Each pole of a relay's pull-off control plug needs a part that joins a 0.5 to 2.5 mm² wire to a fixed 1 mm round pin, at 24 V DC and up to 25 mA, and releases it when the plug is pulled. Measured from the plug's rear face and the clamp screw's axis, the pin stands 3.75 mm off the axis and enters 5 mm; the screw ends 12.9 mm in and draws a cage forward at 0.5 N·m, 4 mm deep with a 2.7 × 3.2 mm window, which squeezes the wire against the part, the wire entering from the side away from the pin. The plastic cell is open at the rear, 4.3 mm wide there and 4.15 mm wide 8.5 mm in, where the pin's side has a wall 4.03 mm from the axis, and has to hold the part; 200,000 are needed a year.

One strip of 0.5 mm phosphor bronze does both jobs: a fork grips the pin, and a tongue bent at right angles meets the wire. It is stamped in a progressive die and tinned.

The fork's gap is 0.8 mm, so a 1 mm pin opens each tine by 0.1 mm. With 6.5 mm of free length and a mean width of 0.83 mm, each presses with 3 × 110,000 × (0.5 × 0.83³ / 12) × 0.1 / 6.5³, about 3 N. The tines taper from 1.0 mm at the root to 0.65 mm, which spreads the bending along them.

Barbs make the shank 4.5 mm wide where the cell is 4.15 mm. They slope forward, so the contact slides in from the rear and bites when the pin pulls it back. The tongue, 2.5 mm wide, passes through the cage's window and lies against the screw's end, which backs it up against the clamping force.

The part in CadQuery (millimetres):

```python
"""Plug contact."""

import cadquery as cq

PLAY = 0.1
PLUG_L = 22.5
PLUG_W = 10.6  # the plug's width at its rear
CAGE = (3.8, 4)
CONTACT_T, CONTACT_R, CONTACT_Z, CONTACT_END, TONGUE_W = 0.5, 1.5, 12.9, 1, 2.5
FORK_W, FORK_SLOT, FORK_BELLY, FORK_GAP, FORK_L = 3.4, 1.4, 2.1, 0.8, 7.5
SHANK_W, SHANK_Z, SHANK_BARB = 4, (8.5, 10.9), 0.25
PIN_Y = 3.75
FORK_OUTLINE = [(FORK_SLOT / 2, CONTACT_END + FORK_L), (FORK_BELLY / 2, CONTACT_END + 2), (FORK_GAP / 2, CONTACT_END + 1),
                (FORK_SLOT / 2, CONTACT_END), (FORK_W / 2, CONTACT_END), (FORK_W / 2, SHANK_Z[0]), (SHANK_W / 2 + SHANK_BARB, SHANK_Z[0]),
                (SHANK_W / 2, SHANK_Z[1]), (TONGUE_W / 2, SHANK_Z[1]), (TONGUE_W / 2, PLUG_L)]


def bent(end, corner, tip, thickness, radius):
    """The section of a strip that is bent, from its outer corner and its two ends."""
    y, z = corner
    outer = radius + thickness
    return (
        cq.Workplane("YZ")
        .moveTo(y, end)
        .lineTo(y, z - outer)
        .tangentArcPoint((-outer, outer))
        .lineTo(tip, z)
        .lineTo(tip, z - thickness)
        .lineTo(y - outer, z - thickness)
        .tangentArcPoint((radius, -radius))
        .lineTo(y - thickness, end)
        .close()
    )


strip = bent(
    CONTACT_END, (PIN_Y + CONTACT_T / 2, CONTACT_Z), -CAGE[1] / 2 - PLAY, CONTACT_T, CONTACT_R
).extrude(SHANK_W, both=True)

fork = (
    cq.Workplane("XZ")
    .polyline(FORK_OUTLINE + [(-x, z) for x, z in reversed(FORK_OUTLINE)])
    .close()
    .extrude(PLUG_W, both=True)
)

result = strip.intersect(fork)
```
